This part closes the underside of a driverless forklift's welded steel body and carries its ballast. Lengths run back from the front bulkhead's rear face, widths from the centreline.

- It joins the front bulkhead at 0, side plates whose inner faces are 824 mm apart, and a rear skirt with its inner face at 957 mm and inside corners of 112 mm radius.
- It carries a 200 kg battery, 670 kg of slabs standing at 320 to 480 mm, and 310 kg of blocks at the rear.
- Four M20 rods and bolts hold those blocks. They come down at 540 and 885 mm, 300 mm either side, and end in this part.
- A steered drive wheel turns about a vertical axis at 720 mm. At this level it sweeps a radius of 150 mm, and during fitting it reaches about 160 mm from that axis.
- Mass is welcome here. 200 a year.

The part is a flat plate with a large opening, so I cut it from S355 by plasma and weld it in.

The thickness comes from the ballast bolts. At 20 mm an M20 thread has one diameter of engagement, so the four holes are tapped straight into the plate and need no nuts beneath the truck. The plate weighs about 105 kg, which is useful as low ballast.

The opening for the drive wheel is 380 mm across, centred on the steering axis. Its 190 mm radius clears the 150 mm sweep by 40 mm. It also leaves about 30 mm when the wheel comes in behind its place. Between the opening and each side, 222 mm of plate remains.

The outline fills the space between the walls. Its rear corners have a 113 mm radius, 1 mm more than the skirt's inside bend, so the plate seats against the flat walls and does not ride on the bends.

The model, in CadQuery:

```python
"""Floor plate. X points forward, and the front bulkhead's rear face, the brief's 0, lies at X = -210. The underside is at Z = 0."""

import cadquery as cq

HALF_W = 420
SIDE_T = 8
INSIDE = HALF_W - SIDE_T
TAIL_X = -1175
CORNER_R = 120
FLOOR_T = 20
FRONT_WALL_X = -210
TAIL_BOLTS = [(-1095, 300), (-750, 300)]
DRIVE_X = -930
SIDES = (-1, 1)


def make_floor_plate():
    rear, r = TAIL_X + SIDE_T, CORNER_R - SIDE_T + 1
    return (
        cq.Workplane("XY")
        .moveTo(rear, -INSIDE)
        .rect(FRONT_WALL_X - rear, 2 * INSIDE, centered=False)
        .extrude(FLOOR_T)
        .edges("|Z and <X")
        .fillet(r)
        .cut(cq.Workplane("XY").center(DRIVE_X, 0).circle(380 / 2).extrude(FLOOR_T))
        .cut(
            cq.Workplane("XY")
            .pushPoints([(x, s * y) for x, y in TAIL_BOLTS for s in SIDES])
            .circle(20 / 2)
            .extrude(FLOOR_T)
        )
    )


result = make_floor_plate()
```
